- Holds down the upper end of a coil spring that presses a vehicle's driven wheel to the floor. Its height sets the wheel load.
- Spring: 66 mm outside, 6 mm wire, upright, centred on the datum axis.
- Two upright M10 bolts stand at x = ±52 mm, with a nut above and a nut below the part.
- Spring force: 510 N at rest, 680 N with the wheel fully raised.
- The spring's end must not wander sideways as the wheel moves.
- Room: 150 x 100 mm in plan.
- Dry, dusty floor space under a vehicle.
- 100 needed a year.

A flat plate across the two bolts does the job. It is laser-cut from 10 mm S235, 130 x 80 with rounded corners, and zinc plated against rust.

The spring sits in a milled recess, 68 across and 3 deep. That leaves 1 mm of play round the coil and keeps its end in place. The 11 mm bolt holes let the plate move freely along the bolts while the nuts set its height. With 104 between the bolts, the lower nuts stay clear of the recess.

There is also a 30 mm hole in the middle, inside the coil. The weakest section is there: 50 of width left, 7 thick under the recess. Taking the force at one point, 680 x 0.104 / 4 = 17.7 N m on 408 mm³, or 43 MPa. S235 carries that with ample margin.

CAD program (CadQuery, mm):

```python
"""Spring cap. Rides on two bolts, whose nuts set the tyre's load."""

import cadquery as cq

SPRING_D = 66
SPRING_CAP, SPRING_CAP_HOLE, SPRING_RECESS, SPRING_BOLT = (130, 80, 10), 30, 3, 52
CLEAR = {3: 3.4, 4: 4.5, 5: 5.5, 6: 6.6, 8: 9, 10: 11}

w, d, t = SPRING_CAP
part = (
    cq.Workplane("XY")
    .box(w, d, t, centered=(True, True, False))
    .edges("|Z")
    .fillet(10)
    .faces(">Z")
    .workplane(origin=(0, 0, t))
    .hole(SPRING_CAP_HOLE)
    .pushPoints([(i * SPRING_BOLT, 0) for i in (-1, 1)])
    .hole(CLEAR[10])
)
if SPRING_RECESS:
    part = part.cut(cq.Workplane("XY").circle((SPRING_D + 2) / 2).extrude(SPRING_RECESS))

result = part
```
